- One part for two places in a small rolling toy: on each end of the crankshaft, as belt pulley and crank, and on the front axle, as belt pulley only.
- **Datum:** the outer face of the wooden side plate.
- **Shafts:** 2 mm steel, 1.5 mm over a flat. The flat's shoulder stops the part at 0.3 mm. Both shafts lie 40.2 mm apart and turn at the same speed.
- **Belt:** a rubber band 1.4 mm square.
- **Beside the belt:** a screw head on the plate, 3.8 mm across and 1.7 mm high, its centre 14.9 mm from the line through both shafts.
- **Crank pin:** a shoulder screw with a 2 mm thread, 4 mm long, at 5 mm radius on the flat's side. A link 10.5 mm wide turns on it, its inner face at 5.05 mm, and sweeps across the shaft's end.
- **Beside the axle pulley:** a wheel, from 5.3 mm outward. The floor is 15 mm below the axle.
- **Loads:** when a hand leans on the toy, up to 35 N from the link and up to 145 mN m on the shaft.
- **Fitting:** pushed on by hand, and nothing else holds it.
- **Need:** 80,000 a year.

Both places ask for the same groove and the same D-shaped bore, so one moulding does both jobs and the crank boss simply idles on the axle.

Diameter is limited by the screw head beside the belt. At 25 mm over the flanges and 22.6 mm in the groove, the belt clears the head by 0.3 mm, seen from the side, and the floor by 2.3 mm. The groove's floor is 1.5 mm wide for the 1.4 mm band.

The hub is 4 mm long. The crank boss stands 0.5 mm prouder, which carries the link past the hub without rubbing. Its 1.5 mm hole takes the screw's thread over 4 mm. An opposite boss is blind, so the screw can't go in the wrong one.

PA6 is tough enough for a thread-forming screw and a 0.1 mm press on the shaft. The body is a 0.8 mm web with four ribs, which keeps walls thin and even. Two slides form the groove. The tight bore may need about 135 N to push on at worst, by estimate.

CAD program (FreeCAD, mm):

```python
"""Pulley. Belt pulley and crank disc in one; the boss that stands proud takes the crank screw, and the bore's flat faces it.
z = 0 is the hub's middle, 2.3 mm out from the side plate's outer face, and +z points away from the plate."""

import math
import FreeCAD as App
import Part
from FreeCAD import Vector

PILOT = 1.5
SHAFT_D = 2
HUB_GRIP = 0.04  # only sets hub_bore's default size; this part's bore uses FLAT_GRIP
FLAT_GRIP, FLAT_DEPTH = 0.1, 0.5  # wheels and pulleys go by hand onto D-shaped shaft ends, and this grip alone keeps them on
HUB_BORE, FLAT_BORE = SHAFT_D - HUB_GRIP, SHAFT_D - FLAT_GRIP
LEAD_IN = 0.3
BLEND = 0.4
DRAFT = 1
CRANK_R = 5
CRANK_BOSS_OUT = 0.5  # keeps the link off the hub as it sweeps past
DIMPLE = 0.5  # the idle boss is blind and takes no screw
VENT_D = 1
PULLEY_D, PULLEY_W, PULLEY_HUB_L, PULLEY_HUB_D = 25, 3.6, 4, 4.6
GROOVE_D, GROOVE_FLOOR, GROOVE_MOUTH = 22.6, 1.5, 2
PULLEY_INSIDE, WEB, RIB_T, RIB_W = 20, 0.8, 1, 3


def revolved(points):
    """A closed profile of (radius, z) points, turned about the z axis."""
    outline = [Vector(x, 0, z) for x, z in points]
    face = Part.Face(Part.makePolygon(outline + outline[:1]))
    return face.revolve(Vector(0, 0, 0), Vector(0, 0, 1), 360)


def hub_bore(z0, z1, floor=0, flat=False, d=HUB_BORE):
    """A press bore with a lead-in at each mouth, or with a vented floor at z1; the flat lies toward +x."""
    r = d / 2
    end = [(r, z1 - floor - LEAD_IN), (r - LEAD_IN, z1 - floor), (VENT_D / 2, z1 - floor), (VENT_D / 2, z1)] if floor else [(r, z1 - LEAD_IN), (r + LEAD_IN, z1)]
    bore = revolved([(0, z0), (r + LEAD_IN, z0), (r, z0 + LEAD_IN), *end, (0, z1)])
    if flat:
        bore = bore.cut(Part.makeBox(SHAFT_D, 2 * SHAFT_D, z1 - z0 - floor, Vector(r - FLAT_DEPTH, -SHAFT_D, z0)))
    return bore


bottom = -PULLEY_HUB_L / 2
bore, r, w, inside = hub_bore(bottom, PULLEY_HUB_L / 2, flat=True, d=FLAT_BORE), PULLEY_D / 2, PULLEY_W / 2, PULLEY_INSIDE / 2
lean = w * math.tan(math.radians(3 * DRAFT))

# web and grooved rim
half = [(0, WEB / 2), (inside, WEB / 2), (inside + lean, w), (r, w), (r, GROOVE_MOUTH / 2), (GROOVE_D / 2, GROOVE_FLOOR / 2)]
pulley = revolved(half + [(x, -z) for x, z in reversed(half)])
corners = [e for e in pulley.Edges if isinstance(e.Curve, Part.Circle) and abs(e.Curve.Radius - inside) < 1e-6]
pulley = pulley.makeFillet(BLEND, corners)

# ribs and bosses
rib_l = PULLEY_INSIDE + RIB_T
pulley = pulley.multiFuse([
    Part.makeBox(rib_l, RIB_T, RIB_W, Vector(-rib_l / 2, -RIB_T / 2, -RIB_W / 2)),
    Part.makeBox(RIB_T, rib_l, RIB_W, Vector(-RIB_T / 2, -rib_l / 2, -RIB_W / 2)),
    Part.makeCylinder(PULLEY_HUB_D / 2, PULLEY_HUB_L, Vector(0, 0, bottom)),
    Part.makeCylinder(PULLEY_HUB_D / 2, PULLEY_HUB_L, Vector(-CRANK_R, 0, bottom)),
    Part.makeCylinder(PULLEY_HUB_D / 2, PULLEY_HUB_L + CRANK_BOSS_OUT, Vector(CRANK_R, 0, bottom)),
]).removeSplitter()

# crank screw hole, idle boss's dimple and blind hole, shaft bore
for hole in (
    Part.makeCylinder(PILOT / 2, PULLEY_HUB_L + CRANK_BOSS_OUT + 2, Vector(CRANK_R, 0, bottom - 1)),
    Part.makeCylinder(PILOT / 2, DIMPLE, Vector(-CRANK_R, 0, PULLEY_HUB_L / 2 - DIMPLE)),
    Part.makeCylinder(PILOT / 2, PULLEY_HUB_L / 2, Vector(-CRANK_R, 0, bottom)),
    bore,
):
    pulley = pulley.cut(hole)

result = pulley.removeSplitter()
Part.show(result)
```
